Design the mount that holds one driven wheel and its motor to the frame of a 32 kg contest robot; four are needed a year. All places are from the axle, seen from the front. Two upright 12.7 mm square tubes with 1 mm walls have their middles 108.4 mm inboard and 25.9 mm outboard, with front faces in one plane, which can be fastened to from 8 mm below the axle to 50 mm above. The axle's bearing housing has a 28 mm barrel that points rearward, and a 44 mm flange with three M3 clearance holes at 18 mm radius, at 60°, 180° and 300° from outboard. The gear motor's axis lies 63 mm inboard at the same height; it has a 22 mm pilot and four M3 threads on a 28 mm circle, at 45° to level. At worst the wheel, 52 mm in front of the tubes, pushes up with 160 N and forward with 52 N, 50 mm under the axle.

The gears between motor and axle need a fixed 63 mm distance, so one flat plate carries both. It is 3.04 mm 5052, cut by laser. The holes for the motor's pilot and the housing's barrel are cut in the same pass, because they set the mesh.

The wheel's overhang tries to tip the plate. I put the outboard rivets 8 mm under and 44 mm over the axle. Even if that pair took everything, the lower one would be pulled with (160 x 52 + 52 x 94) / 52 = 254 N. The inboard pair, at 10 and 30 mm, shares the load and holds the motor's end.

The housing's holes are tapped M3. At this thickness they have six turns of thread, and no nuts are needed behind the plate. The barrel passes through a 28.2 mm hole and the motor's pilot sits in one of 22.2 mm. Between the two tubes the plate is 48 mm high, enough for the motor's screws, and it rises only at its ends to reach the upper rivets.

The model, in CadQuery:

```python
"""Corner plate. The axle lies on the origin."""

import math
import cadquery as cq

TUBE = 12.7
POST = 15.875
HALF = TUBE / 2
PLATE_T = 3.04
RIVET_HOLE = 3.3
SPAN = 1100  # between the posts' centres
POST_X = SPAN / 2
OUT_X = POST_X + POST / 2
RING_X = OUT_X - HALF  # the base rails lie flush with the posts' outer faces
LANE_X = 300
STRINGER_U = 117.3  # from the lane's middle
OUTER_BEARER_X = LANE_X + STRINGER_U
STRUT_X = OUTER_BEARER_X - TUBE
MODULE = 1.5
CORE_BORE = 19  # the broach starts from it
GEARS = {  # teeth, hub diameter, bore, nose diameter
    "Motor gear": (48, 28, CORE_BORE, 0),
    "Wheel gear": (36, 28, CORE_BORE, 0),
    "Yaw gear": (66, 30, 17, 19.5),
    "Pinion": (18, 18, 8, 0),
    "Lift pinion": (32, 28, CORE_BORE, 0),
}
WHEEL_X = 513
DRIVE_CENTRES = MODULE * (GEARS["Motor gear"][0] + GEARS["Wheel gear"][0]) / 2
HOUSING_D = 28
HOUSING_HOLES = [(18 * math.cos(math.radians(a)), 18 * math.sin(math.radians(a))) for a in (60, 180, 300)]
CORNER_RIVETS = [(STRUT_X - WHEEL_X, y) for y in (10, 30)] + [(RING_X - TUBE - WHEEL_X, y) for y in (-8, 44)]  # the outer pair straddles the axle
WHEEL_MOTOR = (36, 33, 66, 14, 22, 2.5, 28, 8, 7, 25)


def polar(radius, angle):
    return radius * math.cos(math.radians(angle)), radius * math.sin(math.radians(angle))


def motor_holes(motor):
    return [polar(motor[6] / 2, angle) for angle in range(45, 360, 90)]


inner, outer = CORNER_RIVETS[0][0] - HALF, CORNER_RIVETS[2][0] + HALF
plate = (
    cq.Workplane("XY")
    .polyline([(inner, -24), (outer, -24), (outer, 51), (14, 51), (-12, 24), (inner + 34, 24), (inner + 14, 37), (inner, 37)])
    .close()
    .extrude(PLATE_T)
    .edges("|Z")
    .fillet(4)
    .faces(">Z")
    .workplane(origin=(0, 0, 0))
    .pushPoints([(0, 0)])
    .hole(HOUSING_D + 0.2)
    .pushPoints([(-DRIVE_CENTRES, 0)])
    .hole(WHEEL_MOTOR[4] + 0.2)
    .pushPoints([(x - DRIVE_CENTRES, y) for x, y in motor_holes(WHEEL_MOTOR)])
    .hole(3.2)
    .pushPoints(HOUSING_HOLES)
    .hole(3)  # M3
    .pushPoints(CORNER_RIVETS)
    .hole(RIVET_HOLE)
)

result = plate
```
